Small motor-driver boards stand square to the flat faces of a robot's legs, and this part holds each one by its edge. It sits on the leg over two M3 threads 28 mm apart; the board, 1.6 mm thick, has two holes 12 mm apart for 2.9 × 9.5 mm tapping screws, their line parallel to the M3 pair and 5 mm above the leg's face. The board's plug, on the bracket's side of the board, overhangs one of the M3 threads from 11 mm above that face; its header is soldered on last, with the bracket already on the leg. Board, plug and, on two of them, a capacitor weigh up to 25 g and shake as the robot walks indoors; six are needed a year.

With 25 g to hold and only six to make, a solid PETG print is enough, and tapping screws can cut their own threads in it.

The foot is 38 × 10 mm and 5 mm thick, with 3.4 mm holes 28 mm apart. In the middle a block 20 mm wide rises to 10 mm, which puts the board's screws at half its height. Their 2.3 mm holes run through the full 10 mm depth, so the 7.9 mm of screw behind the board never reaches bottom. About 2.9 mm of plastic remains beside each hole.

The block ends 4 mm short of the M3 centres, so button heads and a key reach the foot freely until the plug is on. The plug then leaves only 6 mm above the foot over one screw, too little for a key, so both M3 screws are tightened before its header is soldered. It is printed standing on its foot, which is flat and needs no support.

CAD program (OpenSCAD, mm):

```openscad
// Driver bracket. Holds a brushless driver square to the link.

$fn = 96;

CLEAR_M3 = 3.4;  // clearance hole, ISO 273
BRACKET_SCREWS = 14;
DRIVER_SCREWS = 6;
BRACKET_HALF = 5;
BRACKET_FOOT = 5;
BRACKET_HEIGHT = 10;
DRIVER_BORE = 2.3;
eps = 0.01;

module block(length, height) {
    translate([-length / 2, -BRACKET_HALF, 0])
        cube([length, 2 * BRACKET_HALF, height]);
}

difference() {
    union() {
        block(2 * (BRACKET_SCREWS + BRACKET_HALF), BRACKET_FOOT);
        block(2 * DRIVER_SCREWS + 8, BRACKET_HEIGHT);
    }

    for (x = [-BRACKET_SCREWS, BRACKET_SCREWS])
        translate([x, 0, -eps])
            cylinder(d = CLEAR_M3, h = BRACKET_HEIGHT + 2 * eps);

    for (x = [-DRIVER_SCREWS, DRIVER_SCREWS])
        translate([x, 0, BRACKET_HEIGHT / 2])
            rotate([90, 0, 0])
                cylinder(d = DRIVER_BORE, h = 2 * BRACKET_HALF + 2 * eps, center = true);
}
```
